Between a thin metal diaphragm and a valve stem we need a small pusher, 3,000 a year. The diaphragm is 0.15 mm foil, and its flat underside at rest is the datum. The stem is 1.6 mm in diameter and ends 1.5 mm below it.

The diaphragm presses the stem down by up to 0.75 mm, with about 190 N at 240 bar. During purging there is vacuum below the foil, and the atmosphere then lays it over the pusher with up to 140 N in all. The foil must not crease or be dented.

The chamber floor is 3 mm below the datum. Round the stem it has a well, 5 mm in diameter, that reaches 5 mm below the datum and must stay open for gas. The part sits in ultra-pure gas and can't be threaded or glued.

The bare stem would press on the foil with 190 N over 2 mm², or 95 MPa, with a sharp rim. A 3 mm flat brings that down to 27 MPa. Beyond the flat the top falls away on a 35 mm radius to a 9 mm rim, rounded at 0.4 mm. Under vacuum the foil can roll down on to it without meeting an edge.

Below the 1.2 mm thick disc is a 3 mm boss with a blind 1.65 mm socket, 2.2 mm deep. It simply drops over the stem with 0.05 mm of play, so no thread or glue is in the gas. The boss reaches 3.7 mm down. At full stroke it is still 0.55 mm above the well's floor, with 1 mm all round for gas.

It is turned from 316L and electropolished.

CAD program (build123d, mm):

```python
"""Poppet cap. It spreads the stem's load when a vacuum draws the foil down."""

from math import sqrt
from build123d import *

EDGE = 0.4
PAD_D, PAD_FACE, PAD_CROWN, PAD_T, PAD_H, PAD_BOSS, PAD_BORE, PAD_SOCKET = 9, 3, 35, 1.2, 3.7, 3, 1.65, 2.2  # the poppet's cap
UP = (Align.CENTER, Align.CENTER, Align.MIN)


def rod(d, z0, z1, mode=Mode.ADD):
    """A round step on the axis."""
    with Locations((0, 0, z0)):
        Cylinder(d / 2, z1 - z0, align=UP, mode=mode)


def bore(d, z0, z1):
    rod(d, z0, z1, Mode.SUBTRACT)


def sag(radius, run):
    """How far an arc leaves its tangent over that run."""
    return radius - sqrt(radius**2 - run**2)


r = PAD_D / 2
with BuildPart() as pad:
    with BuildSketch(Plane.XZ) as section:
        with BuildLine():
            crown = RadiusArc((PAD_FACE / 2, 0), (r, -sag(PAD_CROWN, r - PAD_FACE / 2)), PAD_CROWN)
            Polyline(crown @ 1, (r, -PAD_T), (0, -PAD_T), (0, 0), crown @ 0)
        make_face()
        fillet(section.vertices().sort_by_distance(crown @ 1)[0], EDGE)
    revolve(axis=Axis.Z)
    rod(PAD_BOSS, -PAD_H, -PAD_T)
    bore(PAD_BORE, -PAD_H, PAD_SOCKET - PAD_H)

result = pad.part
```
